Under the stove's floor a round rod, 6.35 in diameter, slides fore and aft to set the air. Its front end runs in the stove's front plate. Your part supports the inner end and stops the rod when it is pushed home.

Datum: the floor's underside, the rod's axis, and the plane where the stop must act. The axis is 17 below the floor. A steel fork welded on top of the rod arrives at the stop plane. It is 3 thick, with its middle 12.3 below the floor, and reaches from 6 left to 27 right of the axis. The floor is 6.35 thick, with two M4 threads 14 to each side of the axis and 21 behind the stop plane; nothing may stick up through it. The ash drawer's rim passes 46 below the floor.

A stuck control gets pushed with 100 N. It is warm and dusty there. We build 2,000 stoves a year.

A folded angle does both jobs: one leg screws to the floor and the other hangs down across the rod. It is 3.04 mm S235, laser cut with one bend.

The hanging leg is 27 deep, which leaves 6.5 of metal below the rod's hole and stays well above the drawer. The hole is 6.8, so the rod has 0.45 of play and dust does not bind it. The leg's front face is the stop. At 48 wide it catches most of the fork's back edge.

100 N at 12.3 below the floor bends the leg with 1,230 Nmm. Its section modulus is 74 mm³, so the stress is 17 MPa. The floor leg runs 32 back, 11 past the screws. Prying against that rear edge loads the two screws with about 110 N together. The 4.5 holes let the guide be lined up on the rod before tightening.

The model, in OpenSCAD:

```openscad
// Rod guide.

$fn = 96;

DUCT = 3.04;
M4_CLEAR = 4.5;
STAND_OFF = 10;
LEG_H = 249;
BODY_Z = STAND_OFF + LEG_H;
FLOOR_Z = BODY_Z + DUCT;  // its underside
ROD_HOLE = 6.8;
ROD_Z = 245;
GUIDE_W = 48;
GUIDE_FOOT = 32;
GUIDE_DROP = 27;
GUIDE_SCREWS = [28, 21];  // screws: apart, behind the face
GUIDE_HOLES = [for (s = [-1, 1]) [s * GUIDE_SCREWS[0] / 2, GUIDE_SCREWS[1]]];

eps = 0.01;

// points of an arc about the centre of the bend
function bend(r, from, to, steps = $fn / 4) = [
    for (i = [0 : steps])
        let (a = from + (to - from) * i / steps)
        [2 * DUCT + r * cos(a), -2 * DUCT + r * sin(a)]
];

// a bent sheet; the inside radius is one thickness
module sheet() {
    rotate([90, 0, 90])
        linear_extrude(GUIDE_W, center = true)
            polygon(concat(
                [[GUIDE_FOOT, 0], [GUIDE_FOOT, -DUCT]],
                bend(DUCT, 90, 180),
                [[DUCT, -GUIDE_DROP], [0, -GUIDE_DROP]],
                bend(2 * DUCT, 180, 90)
            ));
}

difference() {
    sheet();

    for (p = GUIDE_HOLES)
        translate([p[0], p[1], -DUCT - eps])
            cylinder(d = M4_CLEAR, h = DUCT + 2 * eps);

    translate([0, -eps, ROD_Z - FLOOR_Z])
        rotate([-90, 0, 0])
            cylinder(d = ROD_HOLE, h = DUCT + 2 * eps);
}
```
